When a technician pulls a 58 kg battery out of its truck, it has to halt partway, where a hoist can reach its eyes, and later be freed to come out fully. The battery slides between two walls, each 9.5 mm thick with its inner face 195 mm from the centre line. Its sides are at 182 mm; at the bottom of its inner end a runner on each side, 60 mm long and 24 mm high, reaches out to 191 mm. Each wall's rear edge has two M5 threads in the middle of its thickness, 10 and 34 mm above the runner's underside. Expect a pull of 500 N, shared by both sides. 400 pieces a year.

The stop only has to cover the runner's path and come off with a hand tool. A flat piece of 4.76 mm S235, screwed to the wall's rear edge, does both.

It starts 184 mm from the centre line. That is 2 mm clear of the battery's side and overlaps the runner by 7 mm. Its height of 42 mm covers nearly the whole runner and takes both screws, 24 mm apart, so it can't swing aside.

The runner pushes with 250 N, about 12 mm from the screws. Across the two holes 31 mm of width remain, and 250 × 12 / (31 × 4.76² / 6) gives 26 MPa.

It is laser-cut with plain 5.5 mm holes and 3 mm corners, as hands come near it. Being symmetrical, it fits either side.

The model, in OpenSCAD:

```openscad
// Battery stop. x counts from the centre line; y = 0 is midway between the screws, 22 above the runner's underside.

$fn = 96;

T5 = 4.76;
T6 = 6;
T10 = 9.53;
CLEAR_5 = 5.5;
WALL_Y = 195;
WALL_OUT = WALL_Y + T10;
TRAY_Z = 615;
BATTERY_HALF = 182;
BATTERY_Z = TRAY_Z + T6;
BATTERY_STOP_SCREW_Z = [BATTERY_Z + 10, BATTERY_Z + 34];

eps = 0.01;

module rectangle(x0, x1, y0, y1, r) {
    offset(r = r)
        translate([x0 + r, y0 + r])
            square([x1 - x0 - 2 * r, y1 - y0 - 2 * r]);
}

module block(x0, x1, y0, y1, z0, z1, r) {
    translate([0, 0, z0])
        linear_extrude(height = z1 - z0)
            rectangle(x0, x1, y0, y1, r);
}

module stop() {
    middle = (BATTERY_STOP_SCREW_Z[0] + BATTERY_STOP_SCREW_Z[1]) / 2;

    difference() {
        block(BATTERY_HALF + 2, WALL_OUT + 3, -21, 21, 0, T5, 3);

        for (z = BATTERY_STOP_SCREW_Z)
            translate([WALL_Y + T10 / 2, z - middle, -eps])
                cylinder(d = CLEAR_5, h = T5 + 2 * eps);
    }
}

stop();
```
